This housing turns on a robot's upright axis and carries the swinging arm; 1,500 are needed a year. Measured from that axis and the pedestal's face, the main reducer's case meets it from below at height 190 (pilot 204, sixteen M8 on 232). The main motor stands 150 behind, at height 328 (pilot 110, four M8 on 165). Between them a 200 mm gear runs in oil at height 283 to 295, round a 65 mm cable tube. Its hub turns in a ball bearing, 100 across and 10 wide, that sits in this housing from height 298 up; above that a seal, 85 across and 8 wide, keeps the oil in at the tube. The arm's axis lies across, 150 forward and 445 up. Its reducer case sits 100 to the right of the middle plane (pilot 186, eighteen M8 on 202), its motor on that plane from the left (pilot 110, four M8 on 165). Peak torques are 2,450 N m on the upright axis and 3,000 N m on the arm's. A stop pin 170 forward is pushed with 14.4 kN at height 170. The arm's buffer, 71 mm wide at 152 mm radius, needs stops beyond −95° and 155° from upright.

Two drives at right angles, an oil room and a cable way in one stiff piece call for a cored casting. Ductile iron in sand suits the torques and 1,500 a year. One core forms the gear room and the cable duct above it, a second the shoulder barrel, about 250 mm across. The arm's reducer and motor enter that barrel from opposite sides, on pilots bored on one axis.

The stop pin's seat is at height 245, so the push acts 75 mm below it. Its socket is 30 mm across and 50 deep. The push gives 1,440 N m about the socket's middle, and a peak pressure of about 125 MPa, which the iron stands. The boss round it is 60 mm wide, which leaves 15 mm on each side.

Two cast lugs stop the arm. They stand at −116° and 176°, 21° outside the working range, because half the buffer and half a lug take up about 20° of that at 152 mm radius.

The part in CadQuery (millimetres):

```python
"""Frame."""

import math
import cadquery as cq

SHOULDER = (150, 445)
DRAFT, STOCK, LEAD_IN = 1.5, 3, 0.8
PITCH = {3: 0.5, 4: 0.7, 5: 0.8, 6: 1, 8: 1.25, 10: 1.5, 12: 1.75, 16: 1.5, 20: 1.5, 25: 1.5, 32: 1.5}  # from M16 on they are fine: plugs and glands
CLEARANCE = {3: 3.4, 4: 4.5, 5: 5.5, 6: 6.6, 8: 9, 10: 11, 12: 13.5, 16: 18.5}
SUNK_HEAD = 2.24  # ISO 10642, in diameters
MIDDLE = [(0, 0)]


def polar(radius, angles, centre=(0, 0)):
    return [(centre[0] + radius * math.cos(math.radians(a)), centre[1] + radius * math.sin(math.radians(a))) for a in angles]


def bolt_circle(diameter, count, first=0, centre=(0, 0)):
    return polar(diameter / 2, [first + 360 * k / count for k in range(count)], centre)


def oblong(u0, u1, v0, v1, radius=0):
    return [(u0, v0, radius), (u1, v0, radius), (u1, v1, radius), (u0, v1, radius)]


def sign(side):
    return -1 if side[0] == "-" else 1


def point(side, level, spot=(0, 0)):
    """The point at that level on an axis; spot gives the other two coordinates in the order x, y, z."""
    u, v = spot
    return {"X": (level, u, v), "Y": (u, level, v), "Z": (u, v, level)}[side[-1]]


def seat(side, level=0, spot=(0, 0)):
    """A place whose z points to that side."""
    return cq.Location(cq.Plane(origin=point(side, level, spot), xDir=point(side, 0, (1, 0)), normal=point(side, sign(side))))


def across(axis, level):
    return cq.Workplane({"X": "YZ", "Y": "XZ", "Z": "XY"}[axis[-1]], origin=point(axis, level))


def outline(corners, plane):
    """A closed wire through corners (u, v) or (u, v, corner radius)."""
    points = [cq.Vector(c[0], c[1], 0) for c in corners]
    wire = plane
    for k, corner in enumerate(corners):
        radius = corner[2] if corner[2:] else 0
        spot = points[k]
        before = (points[k - 1] - spot).normalized()
        after = (points[(k + 1) % len(points)] - spot).normalized()
        half = before.getAngle(after) / 2
        reach = radius / math.tan(half)
        start = spot + before * reach
        wire = wire.lineTo(start.x, start.y) if k else wire.moveTo(start.x, start.y)
        if radius:
            middle = spot + (before + after).normalized() * (radius / math.sin(half) - radius)
            end = spot + after * reach
            wire = wire.threePointArc((middle.x, middle.y), (end.x, end.y))
    return wire.close()


def turned(profile, place=cq.Location()):
    """Revolves corners (diameter, height) or (diameter, height, radius) about the z of place."""
    body = outline([(c[0] / 2, *c[1:]) for c in profile], cq.Workplane("XZ")).revolve(360, (0, 0, 0), (0, 1, 0))
    return cq.Workplane(obj=body.val().moved(place))


def prism(corners, axis, start, end, draft=0):
    height = start - end if axis[-1] == "Y" else end - start  # the normal of XZ is -y
    return outline(corners, across(axis, start)).extrude(height, taper=draft)


def drafted(corners, axis, start, end, edge=0, draft=DRAFT):
    """A solid that narrows from the parting at start to its end, whose edge is rounded."""
    body = prism(corners, axis, start, end, draft)
    if edge:
        body = body.faces((">" if end > start else "<") + axis).edges().fillet(edge)
    return body


def boss(side, start, end, spots, diameter, edge=2, draft=2):
    """Round cast bosses; diameter holds at their end."""
    height = abs(end - start)
    profile = [(0, 0), (diameter + 2 * height * math.tan(math.radians(draft)), 0), (diameter, height, edge), (0, height)]
    return [turned(profile, seat(side, start, spot)) for spot in spots]


def zero_mark(side, level, spot):
    """A drilled dot. It lines up with its fellow across the joint when the axis stands at zero, which tells the motor's turn."""
    return ("drill", side, level + sign(side), [spot], 3, 2.5)


def machine(kind, side, level, spots, d, depth, cored=0):
    """The solids that one cut takes away."""
    if kind == "rim":
        return [prism(spots, side, level, level + sign(side) * d).val()]
    if kind == "side":
        (u0, v), (u1, _) = spots
        swept = [(u0, v - d / 2), (u1 + d / 2, v - d / 2, d / 2), (u1 + d / 2, v + d), (u0, v + d)]
        return [prism(swept, side, level, level + sign(side) * depth).val()]
    wall = [(d, 0), (d, depth if kind == "face" else -depth)]
    if kind == "tap":
        wall += [(d - PITCH[d], -depth), (d - PITCH[d], -depth - 3 * PITCH[d])]
    elif kind == "drill" and cored:
        wall += [(cored, -depth - 0.3 * (d - cored))]
    elif kind == "sink":
        wall = [(cored, 0), (d, (d - cored) / 2), (d, -depth)]
    elif kind == "bore" and d > 8:
        wall = [(d + 2 * LEAD_IN, 0), (d, -LEAD_IN), (d, -depth)]
    return [turned([(0, 0), *wall, (0, wall[-1][1])], seat(side, level, spot)).val() for spot in spots]


REDUCER = {1: dict(circle=232, screws=16, pilot=204, seat=40),
           2: dict(circle=202, screws=18, pilot=186, seat=38)}
FACE_1 = 150
FACE_2 = -138
SEAT_1 = FACE_1 + REDUCER[1]["seat"]
SEAT_2 = FACE_2 + REDUCER[2]["seat"]
CASE_SCREWS = {n: bolt_circle(r["circle"], r["screws"]) for n, r in REDUCER.items()}
MAIN_MOTOR = dict(pilot=110, circle=165)
MOTOR_1 = (-150, 0)
MOTOR_1_SEAT = 328
MOTOR_2_SEAT = 0


def motor_screws(motor, centre=(0, 0)):
    return bolt_circle(motor["circle"], 4, 45, centre)


CLAMP_MOUNTS = [(-26, -27), (-26, 27)]  # a cable clamp's screws, along and across the cables


def clamp_screws(centre, heading):
    c, s = math.cos(math.radians(heading)), math.sin(math.radians(heading))
    return about(centre, [(u * c - v * s, u * s + v * c) for u, v in CLAMP_MOUNTS])


def about(centre, spots):
    return [(centre[0] + u, centre[1] + v) for u, v in spots]


RIB_ANGLES = [way * (18 + 22 * k) for way in (1, -1) for k in range(7)]
FRAME_SIDE, DUCT_TOP, EYE = -72, 462, -30
DUCT_SCREWS = polar(42, (90, 180))
STOP_PIN = (170, 0)
STOP_PIN_SEAT = 245
STOP_BOSS = 30
STOP_SHANK, STOP_SOCKET, STOP_SCREW = 30, 50, [(0, 275)]
STOP_RADIUS_2, STOP_LUGS = 152, (-116, 176)  # the lugs' angles from upright
FRAME_CLAMP, FRAME_CLAMP_SEAT = ((27, 250), 25), -149
DUCT_CLAMP = ((-20, 392), -125)
DUCT_CLAMP_SEAT = 60
FRAME_PLUGS, DRAIN_PLUG = [(84, 236)], [(-16, 250)]
BLANKING_SCREW, BLANKING_SEAT = [(-46, 214)], 123  # it keeps a spare thread clean
FRAME_MOUNTS, FRAME_MOUNT_SEAT = [(-179, 0), (-161, 0), (-198, 0)], 260  # power, signal and tool
FILL_PLUGS, FILL_SEAT = [(16, 76), (-26, 76)], 322
EAR_ANGLES, EAR_LEVEL = (222, 246), 262  # two ears over the harness, for its ties
FRAME_CUTS = [
    ("face", "-Z", SEAT_1, MIDDLE, 276, 8),
    ("bore", "-Z", SEAT_1, MIDDLE, REDUCER[1]["pilot"], 34),
    ("tap", "-Z", SEAT_1, CASE_SCREWS[1], 8, 20),
    ("face", "-Z", 298, MIDDLE, 122, 4),
    ("bore", "-Z", 298, MIDDLE, 100, 10),
    ("pocket", "-Z", 308, MIDDLE, 94, 1),
    ("bore", "-Z", 309, MIDDLE, 85, 9),
    ("face", "-Z", STOP_PIN_SEAT, [STOP_PIN], 44, 5),
    ("bore", "-Z", STOP_PIN_SEAT, [STOP_PIN], STOP_SHANK, STOP_SOCKET),
    ("face", "-Z", FRAME_MOUNT_SEAT, FRAME_MOUNTS, 27, 3),
    ("rim", "+Z", MOTOR_1_SEAT, oblong(-240, -76, -95, 95, 26), 4, 4),
    ("bore", "+Z", MOTOR_1_SEAT, [MOTOR_1], MAIN_MOTOR["pilot"], 18),
    ("tap", "+Z", MOTOR_1_SEAT, motor_screws(MAIN_MOTOR, MOTOR_1), 8, 19),
    ("side", "+Y", -14, [(x, DUCT_TOP + 10) for x in (-74, 11)], 20, 76),
    ("side", "+Y", 60, [(x, FILL_SEAT + 10) for x in (-56, 34)], 20, 34),
    ("face", "-Y", SEAT_2, [SHOULDER], 230, 4),
    ("face", "-Y", SEAT_2, [SHOULDER], 250, 13),
    ("bore", "-Y", SEAT_2, [SHOULDER], REDUCER[2]["pilot"], 36),
    ("tap", "-Y", SEAT_2, about(SHOULDER, CASE_SCREWS[2]), 8, 18),
    ("face", "-Y", FRAME_CLAMP_SEAT, clamp_screws(*FRAME_CLAMP), 34, 4),
    ("tap", "-Y", FRAME_CLAMP_SEAT, clamp_screws(*FRAME_CLAMP), 8, 12),
    ("face", "-Y", -108, FRAME_PLUGS, 23, 18),
    ("tap", "-Y", -108, FRAME_PLUGS, 16, 26),
    ("face", "+Y", MOTOR_2_SEAT, [SHOULDER], 190, 5),
    ("bore", "+Y", MOTOR_2_SEAT, [SHOULDER], MAIN_MOTOR["pilot"], 8),
    ("tap", "+Y", MOTOR_2_SEAT, motor_screws(MAIN_MOTOR, SHOULDER), 8, 19),
    ("tap", "+Y", MOTOR_2_SEAT, polar(80, (0, 90, 270), SHOULDER), 16, 34),
    zero_mark("-Y", SEAT_2, polar(115, [0], SHOULDER)[0]),
    zero_mark("+Y", 141, (polar(142, RIB_ANGLES[3:4])[0][0], 212)),
    ("face", "+Y", 136, DRAIN_PLUG, 26, 8),
    ("tap", "+Y", 136, DRAIN_PLUG, 16, 18),
    ("face", "+Y", BLANKING_SEAT, BLANKING_SCREW, 14, 14),
    ("tap", "+Y", BLANKING_SEAT, BLANKING_SCREW, 6, 10),
    ("face", "+Y", DUCT_CLAMP_SEAT, clamp_screws(*DUCT_CLAMP), 26, 3),
    ("tap", "+Y", DUCT_CLAMP_SEAT, clamp_screws(*DUCT_CLAMP), 8, 14),
]
FRAME_JIG_HOLES = [("tap", "+Z", DUCT_TOP, DUCT_SCREWS, 5, 12), ("tap", "+Z", FILL_SEAT, FILL_PLUGS, 16, 28), ("tap", "-Z", FRAME_MOUNT_SEAT, FRAME_MOUNTS, 4, 7),
                   ("sink", "+X", STOP_PIN[0] + STOP_BOSS, STOP_SCREW, CLEARANCE[8], 17, 8 * SUNK_HEAD)]
FIXTURE_HOLES = [(-40, 345), (160, 313), (16, 473)]  # for the screws that hold it on the mill
PEDESTAL_HOLES, EAR_HOLES = [(-208, -37), (-208, 37)], polar(149, EAR_ANGLES)  # the first pair likewise, under motor 1's flange
FRAME_FIXTURE_CUTS = [("drill", "-Y", -112, FIXTURE_HOLES, 8, 92), ("drill", "+Y", 58, FIXTURE_HOLES[:2], 9, 92), ("drill", "+Z", EAR_LEVEL + 8, EAR_HOLES, 6, 16),
                      ("drill", "+Z", MOTOR_1_SEAT + 4, PEDESTAL_HOLES, 15, 12, 8), ("drill", "+Z", MOTOR_1_SEAT - 8, PEDESTAL_HOLES, 8, 63)]


def frame_blank():
    x, z = SHOULDER
    drum = turned([(0, 180), (250, 180), (252, 192), (284, 204, 6), (284, 274, 30), (226, 309, 40), (60, 323), (0, 323)])
    drum = drum.intersect(prism([(-150, 188), (0, 184.5), (150, 188), (150, 330), (-150, 330)], "X", -150, 150))
    pedestal = prism([(-221, 0), (-219, -69, 12), (-60, -69), (-60, 69), (-219, 69, 12)], "Z", 255, 340)
    pedestal = pedestal.intersect(
        prism([(-80, 262), (0, 258), (80, 262), (80, MOTOR_1_SEAT + 2), (0, MOTOR_1_SEAT + 4), (-80, MOTOR_1_SEAT + 2)], "X", -230, -81))
    eye = drafted([(-32, 420), (-32, 560, 32), (120, 563), (120, 420)], "Y", EYE, EYE - 20, 7, draft=3)
    eye = eye.cut(drafted([(-15, 478, 8), (-15, 545, 16), (60, 545, 8)], "Y", EYE - 21, EYE + 1, draft=4))

    body = drafted([(-52, 280), (-52, 432, 50), (72, 540), (x, z), (x, 280)], "Y", EYE, FRAME_SIDE, 16)
    for end in (FRAME_SIDE + 2, 28):
        body = body.union(drafted([(20, 280), (20, 430), (x, z), (254, 380), (186, 268, 20), (120, 250)], "Y", 0, end, 8))
    for end in (-46, 56):  # the cable duct
        body = body.union(drafted(oblong(-58, 50, 290, DUCT_TOP + 2.5, 14), "Y", 0, end, 8))
    body = body.union(turned([(0, SEAT_2 - STOCK), (238, SEAT_2 - STOCK, 4), (252, 0), (248, 31, 6), (0, 31)], seat("+Y", 0, SHOULDER)))
    body = body.union(drum).union(eye).union(pedestal)
    body = body.union(drafted(oblong(-42, 32, 304, FILL_SEAT + 3, 4), "Y", 50, 91, 3))
    for way in (1, -1):
        body = body.union(drafted(oblong(120, STOP_PIN[0] + STOP_BOSS, STOP_PIN_SEAT - 3.5, 330, 9), "Y", 0, way * STOP_BOSS, 6))
    for angle in STOP_LUGS:
        lug = drafted(oblong(-20, 20, 116, STOP_RADIUS_2 + 22, 7), "Y", 0, -112, 3, draft=1.2)
        body = body.union(lug.rotate((0, 0, 0), (0, 1, 0), angle).translate((x, 0, z)))
    for pad in boss("-Y", -110, FRAME_CLAMP_SEAT - 2, clamp_screws(*FRAME_CLAMP), 26, draft=6):
        body = body.union(pad)
    for pad in boss("+Y", 52, DUCT_CLAMP_SEAT + 2, clamp_screws(*DUCT_CLAMP), 22, 1, 6):
        body = body.union(pad)
    for u, v in polar(146, EAR_ANGLES):
        ear = prism([(u - 16, v + 30), (u - 13, v - 13, 12), (u + 13, v - 13, 12), (u + 16, v + 30)], "Z", EAR_LEVEL - 6, EAR_LEVEL + 6)
        ear = ear.intersect(
            prism([(v + 30, EAR_LEVEL - 5), (v - 14, EAR_LEVEL - 3), (v - 14, EAR_LEVEL + 3), (v + 30, EAR_LEVEL + 5)], "X", u - 20, u + 20))
        body = body.union(ear)
    return body.cut(turned([(0, STOCK), (204, STOCK, 4), (220, 60), (0, 60)], seat("+Y", 0, SHOULDER)))


def frame_cores():
    gear_room = turned([(0, 170), (197, 170), (197, 222), (256, 222, 6), (256, 268, 20), (214, 298, 8), (120, 298.5), (116, 296), (70, 296), (70, 326), (57, 340),
                        (57, DUCT_TOP + 20), (0, DUCT_TOP + 20)])
    for pad in boss("+Y", -130, -92, FRAME_PLUGS, 32):
        gear_room = gear_room.cut(pad)
    gear_room = gear_room.union(turned([(0, 273), (114, 273, 3), (114, 312), (104, 312), (104, 345), (0, 345)], seat("+Z", 0, MOTOR_1)))
    shoulder = turned([(0, -135), (174, -135), (178, -74), (218, -71, 8), (222, -30, 10), (103, -30), (104, 0), (100, 60), (0, 60)], seat("+Y", 0, SHOULDER))
    return [gear_room, shoulder]


part = frame_blank()
for core in frame_cores():
    part = part.cut(core, clean=False)

cuts = [*FRAME_CUTS, *FRAME_JIG_HOLES, *FRAME_FIXTURE_CUTS]
tools = [tool for cut in cuts for tool in machine(*cut)]

result = cq.Workplane(obj=part.val().cut(*tools)).clean()
```
